- Middle piece of a toy's drive case: motor on one side, gears on the other. Datum: motor axis, with positions as (rearward, up) in mm; depths from the motor's front face.
- Motor: 24.3 x 12.8, front boss 6.2 x 1.5, two 1.7 holes at (0, ±8). It must neither turn nor shift.
- Gear pins: 1.5 diameter at (11.5, 0), (23.9, -1.5), (38.1, -4.5), fixed in the gear cover; their tips end 0.25 short of the motor's face and need steadying.
- Cover pegs, 1.8 x 2.5: both covers (-10.6, ±10.6); motor cover also (26.1, -10.6), (17, 10.6); gear cover (38.6, 4.9).
- Socket: 5.8 x 5 with a 1.5 groove, in the rear wall at (29, 6), depth 5.65.
- Hold-down catches of the chassis: 3 wide, 2.3 high, in both end walls at depth 3.85, underside at height -2.
- No screws; 50,000 a year; see-through.

Motor and pins must share one reference, or the gear centres drift. One 1.25 mm wall therefore locates them all: a 6.25 mm hole pilots the motor's boss with 0.05 mm of play, and 1.6 mm holes steady the pin tips.

It is moulded in clear ABS, with the parting inside that wall, so both faces are formed without slides. On the motor's side a rim 5.65 mm high makes nearly half of the motor room. Four ribs in it are crushed by 0.06 mm across the can, which absorbs variation in the bought motor. Two 1.4 mm pips enter its holes and stop it from turning.

The cover pegs go into six-sided holes, 1.7 mm across the flats. The flats act as crush ribs, so the fit tolerates moulding spread and needs no screws. The notches for the socket and the catches are open to the rim, so they draw with it, and the socket drops in from the side. On the gears' side, bosses 0.3 mm high keep the hubs off the wall.

The part in CadQuery (millimetres):

```python
"""Case frame. The dividing wall, with the first half of the motor room on it.

Drawn about the motor's axis: x rearward, y up, z from the gears toward the motor.
The motor's front face is at z = -1.95 (MOTOR_X), so a depth d in the brief is z = d - 1.95.
Names that end in _X, _Y or _Z, and ahead_of, keep the toy's axes: x to its left, y rearward, z up from the ground.
"""

import cadquery as cq
from math import sqrt

DRAFT = 1
RIB_DRAFT = 0.5
CRUSH = 0.06  # interference of the motor's can on its ribs, across both sides
SLIP = 0.1  # play of a steel part that only sits in its hole
LEAD = 0.3  # lead-in chamfer
WHEEL_D = 30
AXLE_Z = WHEEL_D / 2
REAR_Y = 130
CLIP_X = 1.9
CLIP_W = 3
CLIP_Z, CLIP_HEAD = 17.5, 2.3  # underside of a clip's catch, above the ground, and the catch's height
MOTOR_D = 24.3
MOTOR_BOSS_D = 6.2
MOTOR_HOLE_D, MOTOR_HOLE_R = 1.7, 8
MODULE = 0.5
PINION_TEETH, COMPOUND_TEETH, IDLER_TEETH, TRANSFER_TEETH, AXLE_TEETH = 10, 36, 40, 18, 26
MOTOR_Z, IDLER_Z = 19.5, 18
PIN_D = 1.5
PIN_BOSS_D = 3.6
CASE_T, CASE_R, CASE_CORNER = 1.25, 13.5, 2.5
DIVIDER_X = -3.2
CASE_SEAM_X = 3.7
MOTOR_X = DIVIDER_X + CASE_T
CASE_PLAY = 0.3  # round the socket, the clips and the motor's pips
PILOT_PLAY = 0.05  # round the motor's front boss
MOTOR_RIB_U = 6
MOTOR_RIB_T = 1.3
BOSS_H = 0.3  # thrust bosses on the divider
MOTOR_ROOM_L, GEAR_ROOM_L, CASE_SLOPE = 29, 41.5, 7
CASE_PEG_L = 2.5
CASE_HEX = 1.7
CASE_BOSS_D = 4.4
CASE_PEGS_FRONT = [(-10.6, -10.6), (-10.6, 10.6)]
MOTOR_COVER_PEGS = CASE_PEGS_FRONT + [(26.1, -10.6), (17, 10.6)]
GEAR_COVER_PEGS = CASE_PEGS_FRONT + [(38.6, 4.9)]
SOCKET_W = 5.8
SOCKET_H = 5
SOCKET_Z = 25.5


def ahead_of(shaft, z, teeth):
    """The (y, z) of the shaft at height z that meshes with the given one; teeth: of both gears together."""
    return shaft[0] - sqrt((MODULE * teeth / 2) ** 2 - (z - shaft[1]) ** 2), z


AXLE_AT = (REAR_Y, AXLE_Z)
TRANSFER_AT = ahead_of(AXLE_AT, AXLE_Z, AXLE_TEETH + TRANSFER_TEETH)
IDLER_AT = ahead_of(TRANSFER_AT, IDLER_Z, TRANSFER_TEETH + IDLER_TEETH)
COMPOUND_AT = ahead_of(IDLER_AT, MOTOR_Z, IDLER_TEETH + PINION_TEETH)
MOTOR_AT = ahead_of(COMPOUND_AT, MOTOR_Z, COMPOUND_TEETH + PINION_TEETH)
MOTOR_Y = MOTOR_AT[0]
PINS = [(y - MOTOR_Y, z - MOTOR_Z) for y, z in (COMPOUND_AT, IDLER_AT, TRANSFER_AT)]
SIDES = (1, -1)


def level(z):
    return cq.Workplane("XY", origin=(0, 0, z))


def placed(solid, points, z):
    """Copies of a solid at the given (x, y) points, standing on level z."""
    return level(z).pushPoints(points).eachpoint(lambda loc: solid.val().moved(loc), True)


def flipped(solid):
    return solid.rotate((0, 0, 0), (1, 0, 0), 180)


def turned(*points):
    """A round solid about z from its half section (r, z)."""
    return cq.Workplane("XZ").polyline(points).close().revolve(360, (0, 0, 0), (0, 1, 0))


def flared_hole(d, depth):
    """A hole with a lead-in at its mouth only, from z = 0 upward."""
    r = d / 2
    return turned((0, 0), (r + LEAD, 0), (r, LEAD), (r, depth), (0, depth))


def hex_hole(across, depth):
    """A six-sided hole with a lead-in, from z = 0 upward: its flats are ribs that a round peg crushes."""
    lead_in = turned((0, 0), (across / 2 + LEAD, 0), (0, across / 2 + LEAD))
    return cq.Workplane("XY").polygon(6, 2 * across / sqrt(3)).extrude(depth).union(lead_in)


def peg(d, length):
    return turned((0, 0), (d / 2, 0), (d / 2, length - LEAD), (d / 2 - LEAD, length), (0, length))


def gear_room(z, height):
    r, end = CASE_R, GEAR_ROOM_L
    return (
        level(z)
        .polyline([(-r, -r), (end, -r), (end, r - CASE_SLOPE), (MOTOR_ROOM_L, r), (-r, r)])
        .close()
        .extrude(height)
        .edges("|Z")
        .filter(lambda edge: abs(edge.Center().x - MOTOR_ROOM_L) > 0.1)
        .fillet(CASE_CORNER)
    )


def motor_room(z, height, inset=0):
    """The motor room's outline raised from level z, narrowing by the draft."""
    outline = (
        cq.Sketch()
        .rect(MOTOR_ROOM_L + CASE_R - 2 * inset, 2 * (CASE_R - inset))
        .vertices()
        .fillet(CASE_CORNER - inset + 0.5)
    )
    return level(z).center((MOTOR_ROOM_L - CASE_R) / 2, 0).placeSketch(outline).extrude(height, taper=DRAFT)


def motor_cavity(depth):
    """The room inside the walls, sunk from the seam, with the pillars left standing."""
    pillars = (
        level(CASE_SEAM_X)
        .pushPoints(MOTOR_COVER_PEGS)
        .circle(CASE_BOSS_D / 2)
        .extrude(depth, taper=-DRAFT)
    )
    return motor_room(CASE_SEAM_X, depth, CASE_T - 0.1).cut(pillars).mirror("XY", (0, 0, CASE_SEAM_X))


def socket_notch():
    return cq.Workplane("XY").box(3 * CASE_T, SOCKET_H + CASE_PLAY, SOCKET_W + CASE_PLAY).translate(
        (MOTOR_ROOM_L, SOCKET_Z - MOTOR_Z, CASE_SEAM_X)
    )


def clip_notches():
    """In the frame's end walls, open to the seam: the chassis's clips catch over their lower edges."""
    return (
        level(CLIP_X - CLIP_W / 2 - CASE_PLAY)
        .pushPoints([(u, CLIP_Z + CLIP_HEAD / 2 - MOTOR_Z) for u in (-CASE_R, MOTOR_ROOM_L)])
        .rect(3 * CASE_T, CLIP_HEAD + CASE_PLAY)
        .extrude(2 * CLIP_W)
    )


def motor_ribs(height):
    """Four ribs on the motor room's long walls, which stand on z = 0 and grip the can."""
    can = flipped(flared_hole(MOTOR_D - CRUSH, height)).translate((0, 0, height))
    return (
        cq.Workplane("XY")
        .pushPoints([(way * MOTOR_RIB_U, 0) for way in SIDES])
        .rect(MOTOR_RIB_T, 2 * CASE_R - CASE_T)
        .extrude(height, taper=RIB_DRAFT)
        .cut(can)
    )


wall_h = CASE_SEAM_X - MOTOR_X
mouth = DIVIDER_X - BOSS_H
cover_hole = hex_hole(CASE_HEX, CASE_PEG_L + 0.3)

frame = (
    gear_room(DIVIDER_X, CASE_T)
    .union(motor_room(MOTOR_X, wall_h))
    .cut(motor_cavity(wall_h))
    .cut(socket_notch())
    .cut(clip_notches())
    .union(motor_ribs(wall_h - LEAD).translate((0, 0, MOTOR_X)))
    # pips that keep the motor from turning
    .union(placed(peg(MOTOR_HOLE_D - CASE_PLAY, 1.2), [(0, way * MOTOR_HOLE_R) for way in SIDES], MOTOR_X))
    .union(placed(peg(PIN_BOSS_D, 1), PINS[1:], MOTOR_X))
    .union(placed(peg(CASE_BOSS_D - 0.6, CASE_PEG_L - CASE_T + 0.3), GEAR_COVER_PEGS[-1:], MOTOR_X))
    .union(level(mouth).pushPoints(PINS).circle(PIN_BOSS_D / 2).extrude(BOSS_H))
    .cut(flipped(flared_hole(MOTOR_BOSS_D + PILOT_PLAY, CASE_T)).translate((0, 0, MOTOR_X)))
    # they steady the pins' tips
    .cut(placed(flared_hole(PIN_D + SLIP, MOTOR_X - mouth), PINS, mouth))
    .cut(placed(cover_hole, MOTOR_COVER_PEGS + GEAR_COVER_PEGS[-1:], DIVIDER_X))
    .cut(placed(flipped(cover_hole), MOTOR_COVER_PEGS, CASE_SEAM_X))
)

result = frame
```
